First reduction gear of a small servo, running free on a fixed 1.2 mm steel pin. Measure heights from the fixed face it runs on.

A brass pinion drives it: 10 teeth, module 0.2, profile shift +0.4, on an axis 7.2 mm away, from −0.05 to 1.25 mm high. The gear turns 6.2 times slower, about 3,100 rpm at full speed.

On that same far axis, it drives a plastic wheel of 38 teeth, module 0.3, shift +0.14, tips 12.06 mm across, from 1.05 to 2.55 mm high. That step is 4.22:1. Stall torque here is 13 mN m. All teeth have a 20° pressure angle.

A slower gear on the same pin rests on top of this one, 2.8 mm up. The chamber is 13.1 mm wide, and a wall stands 6.45 mm from the pin on the pinion's side. Grease is allowed. 20,000 a year.

The ratios give 62 teeth for the wheel and 9 for the pinion, moulded as one piece in acetal. It runs well on steel with a little grease, and it fills teeth as fine as module 0.2 cleanly.

The wheel has to stay under the next one, which begins at 1.05 mm, so its face is 0.8 mm. That carries only 13 / 6.2 = 2.1 N. At 12.64 mm across it clears the wall by 0.13 mm.

The pinion takes about 9 N. Nine teeth need a positive shift, here +0.4, which also brings the pair out to the 7.2 mm centres. The pinion runs up to 2.7 mm, past the whole mating face, with chamfered tips so that the gears slide together.

The last 0.1 mm is a plain hub, 2.1 mm across. The gear above rests on that, clear of the teeth. The bore is reamed to 1.22 mm, which leaves 0.48 mm under the tooth roots.

The model, in CadQuery:

```python
"""First gear."""

from math import acos, cos, hypot, pi, radians, sin, tan
import cadquery as cq

MESH_1 = dict(module=0.2, pinion=10, wheel=62, shifts=(0.4, -0.4), tips=(2.5, 12.64), roots=(1.6, 11.74), backlash=0.04)
MESH_2 = dict(module=0.3, pinion=9, wheel=38, shifts=(0.4, 0.14), tips=(3.46, 12.06), roots=(2.18, 10.78), backlash=0.04)
PRESSURE_ANGLE = 20
GEAR_1_Z, WHEEL_1_FACE, HUB_D, HUB_H = 1, 0.8, 2.1, 0.1
GEAR_3_Z = 3.8
TOOTH_CHAMFER = 0.15
PIN_BORE = 1.22
BORE_LEAD = 0.3


def polar(r, angle):
    return (r * cos(angle), r * sin(angle))


def teeth(mesh, wheel, facing=0):
    """Involute outline of a mesh's pinion, with a tooth at the angle facing, or of its wheel, with a gap there. The roots are fully round."""
    m, count = mesh["module"], mesh["wheel"] if wheel else mesh["pinion"]
    alpha, pitch = radians(PRESSURE_ANGLE), 2 * pi / count
    base, tip, root = m * count / 2 * cos(alpha), mesh["tips"][wheel] / 2, mesh["roots"][wheel] / 2
    thickness = m * (pi / 2 + 2 * mesh["shifts"][wheel] * tan(alpha)) - mesh["backlash"] / 2

    def slope(radius):
        return acos(min(1, base / radius))

    def half(radius):
        return thickness / (m * count) + tan(alpha) - alpha - tan(slope(radius)) + slope(radius)

    foot = root
    for _ in range(20):  # the flanks end where the root's round is tangent to them
        gap = pitch / 2 - half(foot)
        foot = (foot + root * cos(slope(foot) + gap) / (cos(slope(foot)) - sin(gap))) / 2
    flank = [base * hypot(1, tan(slope(foot)) * (1 - k / 4) + tan(slope(tip)) * k / 4) for k in range(5)]

    first = radians(facing) + 0.5 * wheel * pitch
    outline = cq.Workplane("XY").moveTo(*polar(foot, first - half(foot)))
    for k in range(count):
        middle = first + k * pitch
        rising = [polar(f, middle - half(f)) for f in flank]
        falling = [polar(f, middle + half(f)) for f in reversed(flank)]
        if foot < base:
            outline = outline.lineTo(*rising[0])
        outline = (
            outline.threePointArc(rising[1], rising[2])
            .threePointArc(rising[3], rising[4])
            .threePointArc(polar(tip, middle), falling[0])
            .threePointArc(falling[1], falling[2])
            .threePointArc(falling[3], falling[4])
        )
        if foot < base:
            outline = outline.lineTo(*polar(foot, middle + half(foot)))
        outline = outline.threePointArc(polar(root, middle + pitch / 2), polar(foot, middle + pitch - half(foot)))
    return outline.close()


def moulded_pinion(mesh, root, end, facing=0):
    """A mesh's pinion, from its wheel at the height root to its free end, where the tips are chamfered to slide into mesh."""
    r, way = mesh["tips"][0] / 2, 1 if end > root else -1
    chamfer = (
        cq.Workplane("XZ")
        .polyline([(r - TOOTH_CHAMFER, end), (r + TOOTH_CHAMFER, end), (r + TOOTH_CHAMFER, end - 2 * way * TOOTH_CHAMFER)])
        .close()
        .revolve(360, (0, 0, 0), (0, 1, 0))
    )
    return teeth(mesh, False, facing).extrude(end - root).translate((0, 0, root)).cut(chamfer)


def pin_bore(foot, top):
    """A gear's bore, with a lead-in at each end."""
    r = PIN_BORE / 2
    return (
        cq.Workplane("XZ")
        .polyline([(0, foot), (r + 0.12, foot), (r, foot + BORE_LEAD), (r, top - BORE_LEAD), (r + 0.12, top), (0, top)])
        .close()
        .revolve(360, (0, 0, 0), (0, 1, 0))
    )


def make_first_gear():
    height = GEAR_3_Z - GEAR_1_Z
    hub = cq.Workplane("XY").circle(HUB_D / 2).extrude(height)  # the third gear rides on this hub, clear of the teeth
    return (
        teeth(MESH_1, True)
        .extrude(WHEEL_1_FACE)
        .union(moulded_pinion(MESH_2, WHEEL_1_FACE, height - HUB_H))
        .union(hub)
        .cut(pin_bore(0, height))
    )


result = make_first_gear()
```
